- A hollow shaft in a robot's wrist. It links a bevel gear, which runs in oil, to a belt pulley, which must stay dry.
- Positions run outward from the point where the bevel axes cross.
- A separate 12 mm shaft turns inside it. A 12 × 16 × 3 mm lip seal between the two belongs at the inner end.
- Bevel gear: 20 mm bore, its back at 35 mm, then a 1 mm shim.
- Bearings: 6004 from 36 to 48 mm, 6204 from 63 to 77 mm, both 20 mm bore.
- Between them a fixed lip seal, 25 × 35 × 7 mm, from 50 to 57 mm.
- Pulley: 20 mm bore from 77 to 89 mm.
- 4 mm keys in both hubs. Peak 10.5 Nm at 4,350 rpm.
- The sleeve goes in through the fixed seal, inner end first.
- 2,000 a year.

The fixed seal wants a 25 mm track just where the bearings need a shoulder, so one collar does both. It runs from 48 to 63 mm. Its first 1.6 mm is a 20° cone that opens the seal's lip as the sleeve goes in. The track is induction-hardened and ground.

On both sides the sleeve is 20.01 mm, tight in the bearings' inner rings. It begins at 13 mm, where a 16 mm counterbore 3 mm deep holds the small seal. It ends at 88.5 mm, just inside the pulley's bore. The rest of the bore is 13 mm and clears the inner shaft by 0.5 mm all round.

The price is wall. Under the 2.5 mm deep key seats only 1 mm is left. Counted as a 15 × 13 mm tube, the sleeve still sees just 36 MPa at 10.5 Nm, so turned 42CrMo4 is safe.

The model, in CadQuery:

```python
"""Bevel sleeve."""

import math
import cadquery as cq

TIGHT = 0.01
SEAL_LEAD = 20
KEY_TIGHT = 0.02  # a key seat is P9
KEY = 4
KEY_LENGTH = 12
SHORT_KEY = 8
KEY_DEPTH = 2.5
BEARINGS = {"6004": (20, 42, 12), "6204": (20, 47, 14)}  # bore, outside, width
SWING_BACK = -60
TRUNNION_T = 17
SHAFT_D = 12
SLEEVE_D = 20
SLEEVE_COLLAR = 25
SLEEVE_Y = (13, 88.5)
INNER_PULLEY_Y = 79
SMALL_BACK = 36

SHAFT_SEAL = (SHAFT_D, 16, 3)


def seal_lead(d, z, way, drop=1):
    """The cone on a shaft's step at z that leads a seal's lip up to the diameter d, which lies toward `way`."""
    return [(d / 2 - drop, z), (d / 2, z + way * round(drop / math.tan(math.radians(SEAL_LEAD)), 1))][::way]


def key_seat(d, z, length=KEY_LENGTH):
    """The cutter for a key seat on the +x side of a shaft along z."""
    return (
        cq.Workplane("YZ", origin=(d / 2 - KEY_DEPTH, 0, z))
        .slot2D(length - KEY_TIGHT, KEY - KEY_TIGHT, 90)
        .extrude(KEY)
    )


def stepped(start, *steps, inside=False, chamfer=0.5):
    """The line of a shaft or bore from z = start through steps (diameter, to z), with a lead-in at both ends."""
    line, c = [], chamfer if inside else -chamfer
    for d, end in steps:
        line += [(d / 2, start), (d / 2, end)]
        start = end
    (r0, z0), (r1, z1) = line[0], line[-1]
    return [(r0 + c, z0), (r0, z0 + chamfer), *line[1:-1], (r1, z1 - chamfer), (r1 + c, z1)]


BEVEL_KEY = 27
SLEEVE_SHOULDERS = (SMALL_BACK + BEARINGS["6004"][2], TRUNNION_T - SWING_BACK - BEARINGS["6204"][2])
SLEEVE_LINES = (
    [
        *stepped(SLEEVE_Y[0], (SLEEVE_D + TIGHT, SLEEVE_Y[1]))[:2],
        ((SLEEVE_D + TIGHT) / 2, SLEEVE_SHOULDERS[0]),
        *seal_lead(SLEEVE_COLLAR, SLEEVE_SHOULDERS[0], 1, 0.6),
        *stepped(SLEEVE_SHOULDERS[0], (SLEEVE_COLLAR, SLEEVE_SHOULDERS[1]), (SLEEVE_D + TIGHT, SLEEVE_Y[1]))[2:],
    ],
    stepped(SLEEVE_Y[0], (SHAFT_SEAL[1], SLEEVE_Y[0] + SHAFT_SEAL[2]), (SHAFT_D + 1, SLEEVE_Y[1]), inside=True, chamfer=0.3),
)
SLEEVE_SEATS = [(SLEEVE_D, BEVEL_KEY), (SLEEVE_D, INNER_PULLEY_Y + SHORT_KEY / 2, SHORT_KEY)]

outside, inside = SLEEVE_LINES

shaft = (
    cq.Workplane("XZ")
    .polyline([*outside, *inside[::-1]])
    .close()
    .revolve(360, (0, 0, 0), (0, 1, 0))
)
for seat in SLEEVE_SEATS:
    shaft = shaft.cut(key_seat(*seat))

result = shaft
```
